One side of a tracked pool cleaner hangs on this part. Positions are (y, z) in mm, y rearward and z up from the pool floor; "out" is measured from the chassis flank.

- Chassis: five Ø9 bosses, 12 long, cored for 4.2 mm screws, at (-104, 66), (-40, 40), (-40, 95), (108, 36), (108, 70).
- Front wheel: axis (-140, 75). Its bush, bore 24.25, sits 3 to 40 out and must not turn. A retaining disc follows at 40, with a 4.8 mm screw.
- Brushes: Ø30 bushes at (-163.8, 42.2) and (181.4, 42.0), from 19.5 inside the flank to 8 out.
- A Ø27 shaft housing passes at (-116.2, 107.8); its gear meshes with the wheel.
- The housing comes down a slot in the chassis flank, up to 29 wide, open from z = 94 to the brim at 153. This part closes it.
- Shell: its front corner lies above a line from about (-176, 100) to (-138, 155) and needs room.
- Side cover: two clips, 12 wide, on the line from front to rear axle, 84 and 272 from the front one, gripping an edge 31.5 out.
- Track and gear together load the wheel with up to 350 N, 29 out.

It runs wet. 20,000 a year.

Wheel, brushes and gear housing must keep their places to one another, so one stiff plate holds them all. It is injection moulded in PP with 30 % glass, in a straight pull without slides.

The plate is 3 mm thick, and 7 mm behind the wheel, with an 8.5 mm rim and two long ribs between the axles. The wheel turns on a hollow stub, Ø24 at its root with a wall of about 3 mm. The 350 N acts 22 mm from the plate, and 7,700 N mm gives about 9 MPa there, even with the grooves that lock the bush. The root has a radius of 0.5 mm, which the chamfer in the bush's mouth clears. The bush's two grooves break it at top and bottom. The disc's two, at front and rear, are only 4 mm long, so the radius is whole where the track's pull bends the stub.

The same load must cross the plate to the nearest chassis screw, 37 mm away. About the middle of the plate it makes 350 × 25.5 = 8,900 N mm. In line with the shaft hole, a plate of 3 mm would be 117 mm wide, with a modulus of 175 mm³, and would see at least 51 MPa, where this plastic bears some 20 MPa in repeated load. Round the stub's foot, 12 mm from its axis, the moment has not yet spread: 8,900 / (2π × 12) = 118 N mm on each millimetre of width would give 118 × 6 / 3² = 79 MPa, and a 6 mm plate would still see 20 MPa. So the plate is 7 mm thick from its front end to y = -65, where the ribs begin. The foot then sees 118 × 6 / 7² = 14 MPa. In line with the shaft hole, 102 mm of this thickness have a modulus of 830 mm³ and see about 11 MPa.

The chassis lies behind the plate, so the extra 4 mm stand outward, where the wheel's bush begins. The wheel's designer is asked to let bush and hub begin 4 mm further out, the bush at 7 instead of 3, and to make both 4 mm shorter. A wall of 7 mm cools about five times as long as one of 3 mm, so the mould is gated at this end, which keeps it packed against voids.

The brush bushes sit in deep bosses that reach through the plate to both sides, so they are held along their length.

Five cups slip over the chassis bosses. The three front ones are round and locate the part near the gears. The two rear ones are 1.8 mm longer, for the scatter of shrinkage. Two hollow towers give the side cover's clips their edge.

The part in FreeCAD (millimetres):

```python
"""Right bracket. Carries both axles of one side; x and y are the robot's y and z."""

import math
import FreeCAD as App
import Part
from FreeCAD import Vector

DRAFT = 0.6  # least draft of the mouldings
WALL = 2.5
SLOTTED = 1.8  # far from its round seats, a moulding's sockets and screw holes are so much longer than wide, for the scatter of shrinkage
CORNER_R, ROOT_R = 1.3, 0.8  # inside corners of the mouldings: between walls, and at the roots of ribs
SIDES = (-1, 1)
FRONT_TEETH = 40
REAR_TEETH = 21
WHEEL_R = 67.5
BAND = 4
RIB_H = 3.5
TRACK_PITCH = 2 * math.pi * (WHEEL_R + BAND / 2) / FRONT_TEETH
REAR_R = REAR_TEETH * TRACK_PITCH / (2 * math.pi) - BAND / 2
AXLES = 323.1  # centre distance at which the track's 90 teeth close
TRACK_TILT = math.degrees(math.asin((WHEEL_R - REAR_R) / AXLES))
FRONT_AXLE = (-140, WHEEL_R + BAND + RIB_H)  # (y, z), as all axles
REAR_AXLE = (FRONT_AXLE[0] + AXLES * math.cos(math.radians(TRACK_TILT)), REAR_R + BAND + RIB_H)
RING_M = 2.25
RING_TEETH = 48
PINION_TEETH = 12
PINION_ANGLE = 54  # the drive pinion stands behind and above the wheel's axis, the roller gear opposite
PINION_REACH = RING_M * (RING_TEETH - PINION_TEETH) / 2


def polar(centre, reach, angle):
    return (centre[0] + reach * math.cos(math.radians(angle)), centre[1] + reach * math.sin(math.radians(angle)))


SHAFT_AXLE = polar(FRONT_AXLE, PINION_REACH, PINION_ANGLE)
ROLLER_AXLE = polar(FRONT_AXLE, -PINION_REACH, PINION_ANGLE)
BUSH_D = 30
BUSH_X, GEAR_X = 135, 165.5  # where the roller bushes and the gears begin
CHASSIS_X = 157
BRIM_Z = 156
BRIM = 3
BRACKET = 3
BRACKET_RIM = 8.5
FRONT_PLATE, FRONT_END = 7, -65  # the plate is so thick behind the wheel, from its front end to this y
STUB_D = 24
STUB_L = 40
STUB_ROOT = 0.5  # radius that the chamfer in the bush's mouth clears
BRACKET_SCREWS, BRACKET_BOSS = [(-104, 66), (-40, 40), (-40, 95), (108, 36), (108, 70)], 12
SIDE_CLIPS = (84, 272)
CLIP_TOWER = 34
CLIP_W = 12
NOSE_D = 27
PILOT = {2.9: 2.4, 3.5: 2.9, 4.2: 3.5, 4.8: 4}  # cored holes for thread-forming screws, at their mouths


def tan(angle):
    return math.tan(math.radians(angle))


def spot(x, y):
    return App.Placement(Vector(x, y, 0), App.Rotation())


def placed(place, *solids):
    return [solid.transformed(place.toMatrix()) for solid in solids]


def peg(d, z0, z1, draft=DRAFT):
    """A round boss or pocket: d across at z0, narrowing toward z1."""
    base, way, h = Vector(0, 0, z0), Vector(0, 0, z1 - z0), abs(z1 - z0)
    if draft:
        return Part.makeCone(d / 2, d / 2 - h * tan(draft), h, base, way)
    return Part.makeCylinder(d / 2, h, base, way)


def slot(d, stretch, z):
    r, c = d / 2, stretch / 2
    return Part.Wire([
        Part.LineSegment(Vector(-c, -r, z), Vector(c, -r, z)).toShape(),
        Part.Arc(Vector(c, -r, z), Vector(c + r, 0, z), Vector(c, r, z)).toShape(),
        Part.LineSegment(Vector(c, r, z), Vector(-c, r, z)).toShape(),
        Part.Arc(Vector(-c, r, z), Vector(-c - r, 0, z), Vector(-c, -r, z)).toShape(),
    ])


def oblong(d, stretch, z0, z1, draft=DRAFT):
    """A peg that is drawn out along x by stretch."""
    if not stretch:
        return peg(d, z0, z1, draft)
    return Part.makeLoft([slot(d, stretch, z0), slot(d - 2 * abs(z1 - z0) * tan(draft), stretch, z1)], True, True)


def lead_in(d, mouth, way):
    """The chamfer at the mouth of a bore that runs toward way along z."""
    return peg(d + 1, mouth, mouth + way * 0.7, 45)


def shape(points, right=Vector(1, 0, 0), up=Vector(0, 1, 0)):
    """A polygon in the plane of right and up; a third number rounds that corner."""
    corners = [right * p[0] + up * p[1] for p in points]
    ends, arcs = [], []
    for i, corner in enumerate(corners):
        r = points[i][2] if len(points[i]) > 2 else 0
        if not r:
            ends.append((corner, corner))
            arcs.append(None)
            continue
        back = (corners[i - 1] - corner).normalize()
        ahead = (corners[(i + 1) % len(corners)] - corner).normalize()
        half = back.getAngle(ahead) / 2
        start = corner + back * (r / math.tan(half))
        end = corner + ahead * (r / math.tan(half))
        middle = corner + (back + ahead).normalize() * (r / math.sin(half) - r)
        ends.append((start, end))
        arcs.append(Part.Arc(start, middle, end).toShape())
    edges = []
    for i, arc in enumerate(arcs):
        edges.append(Part.LineSegment(ends[i - 1][1], ends[i][0]).toShape())
        if arc:
            edges.append(arc)
    return Part.Face(Part.Wire(edges))


def mirrored(half):
    return [*half, *[(-p[0], *p[1:]) for p in reversed(half) if p[0]]]


def pad(x0, x1, y0, y1, z):
    return Part.makePolygon([Vector(x0, y0, z), Vector(x1, y0, z), Vector(x1, y1, z), Vector(x0, y1, z), Vector(x0, y0, z)])


def bar(x0, x1, y0, y1, z0, z1, draft=DRAFT):
    """A rib, block or pocket: its sizes hold at z0, and it narrows toward z1."""
    e = abs(z1 - z0) * tan(draft)
    return Part.makeLoft([pad(x0, x1, y0, y1, z0), pad(x0 + e, x1 - e, y0 + e, y1 - e, z1)], True, True)


def slab(size, z0, z1, draft=DRAFT):
    """A bar about the origin."""
    return bar(-size[0] / 2, size[0] / 2, -size[1] / 2, size[1] / 2, z0, z1, draft)


def rooted(half, z0, z1, r=ROOT_R):
    """Half the section of a rib or boss that stands on a wall at z0 and narrows toward z1, with a radius at its root."""
    under = z0 + math.copysign(0.5, z0 - z1)
    return [(half + r + 0.1, under), (half + r + 0.1, z0), (half, z0, r), (half - abs(z1 - z0) * tan(DRAFT), z1)]


def rib(x0, x1, half, z0, z1):
    """A rib along x, with rounded roots; its ends have draft too."""
    section = shape(mirrored(rooted(half, z0, z1)), Vector(0, 1, 0), Vector(0, 0, 1))
    section.translate(Vector(x0, 0, 0))
    ends = bar(x0, x1, -half - 2, half + 2, z0 + math.copysign(0.5, z0 - z1), z1)
    return section.extrude(Vector(x1 - x0, 0, 0)).common(ends)


def boss(d, z0, z1, r=ROOT_R):
    """A peg with a rounded root."""
    section = rooted(d / 2, z0, z1, r)
    face = shape([(0, section[0][1]), *section, (0, z1)], up=Vector(0, 0, 1))
    return face.revolve(Vector(0, 0, 0), Vector(0, 0, 1), 360)


def teardrop(front_r, rear_r, z):
    """Two circles, an axle distance apart along x, and their tangents."""
    a = math.degrees(math.acos((front_r - rear_r) / AXLES))
    front_top, front_low = (Vector(*polar((0, 0), front_r, t), z) for t in (a, -a))
    rear_top, rear_low = (Vector(*polar((AXLES, 0), rear_r, t), z) for t in (a, -a))
    return Part.Wire([
        Part.Arc(front_top, Vector(-front_r, 0, z), front_low).toShape(),
        Part.LineSegment(front_low, rear_low).toShape(),
        Part.Arc(rear_low, Vector(AXLES + rear_r, 0, z), rear_top).toShape(),
        Part.LineSegment(rear_top, front_top).toShape(),
    ])


def plate(inset, z):
    return teardrop(WHEEL_R - 1 - inset, REAR_R - 1 - inset, z)


AXLE_LINE = App.Placement(Vector(*FRONT_AXLE, 0), App.Rotation(Vector(0, 0, 1), -TRACK_TILT))  # in a side view: from the front axle to the rear one

bracket = Part.makeLoft([plate(0, 0), plate(0.1, BRACKET_RIM)], True, True)
bracket = bracket.cut(Part.makeLoft([plate(2.6, BRACKET), plate(2.5, BRACKET_RIM)], True, True))
floor_edges = [e for e in bracket.Edges if all(abs(v.Z - BRACKET) < 0.01 for v in e.Vertexes)]
bracket = bracket.makeFillet(CORNER_R, floor_edges)
bracket = bracket.transformed(AXLE_LINE.toMatrix())

# the thick plate behind the wheel, which slopes down to the rest
thick = Part.Face(plate(1, 1)).extrude(Vector(0, 0, FRONT_PLATE - 1)).transformed(AXLE_LINE.toMatrix())
thick = thick.common(bar(-220, FRONT_END + FRONT_PLATE, -10, 170, 0, FRONT_PLATE, 45))
bracket = bracket.fuse(thick).removeSplitter()

# closes the chassis' slot
x0, x1, y0, y1 = SHAFT_AXLE[0] - 15, SHAFT_AXLE[0] + 17, 120, BRIM_Z - BRIM - 0.5
cover = shape([(x0, y0, 2), (x1, y0, 2), (x1, y1, 2), (x0, y1, 2)]).extrude(Vector(0, 0, BRACKET))
bracket = bracket.fuse(cover).removeSplitter()

# room for the shell's corner
room = shape([(-163, 160), (-163, 113, 4), (-153, 113, 4), (-130, 148), (-130, 160)])
bracket = bracket.cut(room.extrude(Vector(0, 0, BRACKET_RIM)))

for s in SIDES:
    bracket = bracket.fuse(placed(AXLE_LINE * spot(75, s * 14), rib(0, 228, 1, BRACKET, BRACKET_RIM))).removeSplitter()
for u in SIDE_CLIPS:
    place = AXLE_LINE * spot(u, 0)
    bracket = bracket.fuse(placed(place, boss(24, BRACKET, CLIP_TOWER, CORNER_R))).removeSplitter()
    bracket = bracket.cut(placed(
        place,
        peg(19, 0, CLIP_TOWER - WALL),
        Part.makeBox(4.4, CLIP_W + 0.2, WALL, Vector(-2.2, -(CLIP_W + 0.2) / 2, CLIP_TOWER - WALL)),
    ))

place = spot(*FRONT_AXLE)
stub = boss(STUB_D - 2 * FRONT_PLATE * tan(DRAFT), FRONT_PLATE, STUB_L, STUB_ROOT)  # its taper counts from the chassis flank
bracket = bracket.fuse(placed(place, stub)).removeSplitter()
bracket = bracket.cut(placed(place, peg(STUB_D - 6.4, 0, STUB_L - 3)))
bracket = bracket.fuse(placed(place, peg(9.6, STUB_L - 2, STUB_L - 17))).removeSplitter()
bracket = bracket.cut(placed(place, peg(PILOT[4.8], STUB_L, STUB_L - 17)))
for s in SIDES:
    # grooves for the bush's lugs, sunk a little so that its flange seats
    bracket = bracket.cut(placed(place * spot(0, s * STUB_D / 2), slab((4.2, 3.6), STUB_L, FRONT_PLATE - 0.2)))
    # grooves for the disc's lugs, short so that the root stays whole
    bracket = bracket.cut(placed(place * spot(s * STUB_D / 2, 0), slab((3.6, 4.2), STUB_L, STUB_L - 4)))

for axle in (ROLLER_AXLE, REAR_AXLE):
    place, mouth = spot(*axle), BUSH_X + WALL - CHASSIS_X
    bracket = bracket.fuse(placed(
        place,
        boss(BUSH_D + 6, 0, mouth, CORNER_R),
        boss(BUSH_D + 6, BRACKET, GEAR_X - 0.5 - CHASSIS_X, CORNER_R),
    )).removeSplitter()
    bracket = bracket.cut(placed(place, peg(BUSH_D + 0.3, mouth, BRACKET_RIM)))
    bracket = bracket.cut(placed(place, lead_in(BUSH_D + 0.3, mouth, 1)))

place = spot(*SHAFT_AXLE)
bracket = bracket.cut(placed(place, peg(NOSE_D + 0.2, 0, BRACKET_RIM)))
bracket = bracket.cut(placed(place, lead_in(NOSE_D + 0.2, 0, 1)))

for y, z in BRACKET_SCREWS:  # the three front cups, near the gears, locate it; the two rear ones are slots
    place = spot(y, z)
    stretch = SLOTTED if y > 0 else 0
    if stretch:
        cup = oblong(14, stretch, 0, BRACKET_BOSS + WALL)
    else:
        cup = boss(14, FRONT_PLATE if y < FRONT_END else BRACKET, BRACKET_BOSS + WALL, CORNER_R)
    bracket = bracket.fuse(placed(place, cup)).removeSplitter()
    bracket = bracket.cut(placed(place, oblong(9.3, stretch, 0, BRACKET_BOSS)))
    bracket = bracket.cut(placed(place, oblong(4.6, stretch, 0, BRACKET_BOSS + WALL, 0)))

result = bracket.removeSplitter()
Part.show(result)
```
